Needed: 300 a year of the part that carries a 200 W servo on a linear axis and encloses the coupling between them. Distances are along the shaft, from the face of the pulley housing.

- Pulley housing: 26 mm bore with a bearing 7.5 mm deep in it, which this part must keep in. Four M4 threads on a 28 mm square. The drive shaft projects 22.5 mm.
- Motor: 60 mm square flange, 50 mm pilot 3 mm long, four M5 screws on a 70 mm circle, shaft 14 x 30 mm.
- Coupling: 34 mm across, 38 mm long, with a 12 mm hub at each end that each shaft fills. It allows 0.18 mm of offset. Both clamp screws sit 4 mm in from the hubs' ends and face up, 11.5 mm beside the axis. They must be reachable once the motor is on.
- Torque: up to 1.9 N m.
- The earth wire of the axis's frame comes from the motor's power plug and ends here on an M4 screw. The motor's case has its own earth in the motor lead.

The shafts set the length. The first hub ends with the drive shaft at 22.5 mm, so the coupling lies from 10.5 to 48.5 mm. The motor shaft must fill the second hub, which begins at 36.5 mm, and stay clear of the drive shaft. With the motor's face at 59 mm it ends at 29 mm, between the two.

I mill it from 6061-T6, 60 mm square like the motor's flange. The hollow is 48 mm, which leaves 6 mm of wall at the middle of the plain sides. The floor is 5 mm thick; with 4 mm screw heads on it, 1.5 mm is left to the coupling. A 50 mm register centres the motor, and a pilot 0.03 mm under the 26 mm bore centres the housing, so the offset stays within the coupling's 0.18 mm. The pilot is 7.2 mm long and leaves the bearing 0.3 mm of float.

A window of 28 x 35 mm on top opens over both clamp screws, in a 1.21 mm recess for a flush cover. The earth thread sits where the wall is 11 mm thick.

The part in CadQuery (millimetres):

```python
"""Coupling housing. y = 0 lies on the pulley housing; its pilot keeps the outer bearing in."""

import math
import cadquery as cq

PITCH = {2.5: 0.45, 3: 0.5, 4: 0.7, 5: 0.8, 8: 1.25}  # ISO 261 coarse
TAP_DRILL = {2.5: 2.05, 3: 2.5, 4: 3.3, 5: 4.2, 8: 6.8}
CLEAR = {2.5: 2.9, 3: 3.4, 4: 4.5, 5: 5.5}  # ISO 273 medium
RUN_OUT = 3  # pitches of drilled hole under a blind thread
EDGE, BREAK = 0.5, 0.4  # chamfers of lead-ins, and of outside edges
SIDES = (-1, 1)
WINDOW_R = 4.2
PULLEY_W = 16
FLANGE_L = 3.5
DRIVE_BEARING = (10, 26, 8, 15.1)
BEARING_Y = PULLEY_W / 2 + FLANGE_L + DRIVE_BEARING[2]
HOUSING_W = 54
FRAME = 60
END_FLOAT = 0.3
PILOT_PLAY = 0.03
PILOT_BORE = 22
BELL_L, FRAME_CORNER = 59, 3.5
BELL_BORE = 48
BELL_FLOOR = 5
BELL_SCREW = 14
BELL_SCREWS = [(a * BELL_SCREW, b * BELL_SCREW) for a in SIDES for b in SIDES]
ACCESS_W, ACCESS_L, ACCESS_R, ACCESS_T, ACCESS_SCREW_Y, ACCESS_GAP = 36, 51, 3, 1.21, 20.5, 0.2
ACCESS_WINDOW_W, ACCESS_WINDOW_L = 28, 35
MOTOR_SPIGOT_D = 50
MOTOR_PCD = 70
MOTOR_BOLT = MOTOR_PCD / 2 * math.cos(math.radians(45))
MOTOR_SCREWS = [(a * MOTOR_BOLT, b * MOTOR_BOLT) for a in SIDES for b in SIDES]
MOTOR_THREAD, REGISTER_DEEP = 11, 4
EARTH_AT = (FRAME / 2, 30, -15)
EARTH_THREAD = 6.5


def holes(face, mouths, d, depth):
    """Tools for a hole at each mouth, into the face whose outward workplane is `face`."""
    return face.pushPoints(mouths).circle(d / 2).extrude(-depth)


def tapped(face, mouths, size, depth):
    """A blind thread with its drilled run-out."""
    drilled = holes(face, mouths, TAP_DRILL[size], depth + RUN_OUT * PITCH[size])
    return holes(face, mouths, size, depth).union(drilled)


def rounded(face, width, length, r, depth):
    return face.rect(width, length).extrude(-depth).edges("|Z").fillet(r)


PILOT_L = HOUSING_W / 2 - BEARING_Y - END_FLOAT
ACCESS_SCREWS = [(0, s * ACCESS_SCREW_Y) for s in SIDES]

top = FRAME / 2
floor_face = cq.Workplane("XZ")
motor_face = cq.Workplane("ZX", origin=(0, BELL_L, 0))
earth_face = cq.Workplane("YZ", origin=EARTH_AT)
access_face = cq.Workplane("XY", origin=(0, BELL_L / 2, top))

pilot = (
    cq.Workplane("XZ")
    .circle((DRIVE_BEARING[1] - PILOT_PLAY) / 2)
    .extrude(PILOT_L)
    .faces("<Y")
    .edges()
    .chamfer(BREAK)
)
bell = (
    cq.Workplane("XZ")
    .rect(FRAME, FRAME)
    .extrude(-BELL_L)
    .edges("|Y")
    .chamfer(FRAME_CORNER)
    .union(pilot)
    .cut(holes(motor_face, [(0, 0)], PILOT_BORE, BELL_L + PILOT_L))
    .cut(holes(motor_face, [(0, 0)], BELL_BORE, BELL_L - BELL_FLOOR))
    .cut(holes(motor_face, [(0, 0)], MOTOR_SPIGOT_D, REGISTER_DEEP))
    .faces(">Y")
    .edges("%CIRCLE")
    .chamfer(EDGE)
    .cut(holes(floor_face, BELL_SCREWS, CLEAR[4], BELL_FLOOR))
    .cut(tapped(motor_face, MOTOR_SCREWS, 5, MOTOR_THREAD))
    .cut(tapped(earth_face, [(0, 0)], 4, EARTH_THREAD))
    .cut(rounded(access_face, ACCESS_W + 2 * ACCESS_GAP, ACCESS_L + 2 * ACCESS_GAP, ACCESS_R + ACCESS_GAP, ACCESS_T))
    .cut(rounded(access_face, ACCESS_WINDOW_W, ACCESS_WINDOW_L, WINDOW_R, top))
    .cut(holes(access_face, ACCESS_SCREWS, 3, top / 2))
)

result = bell
```
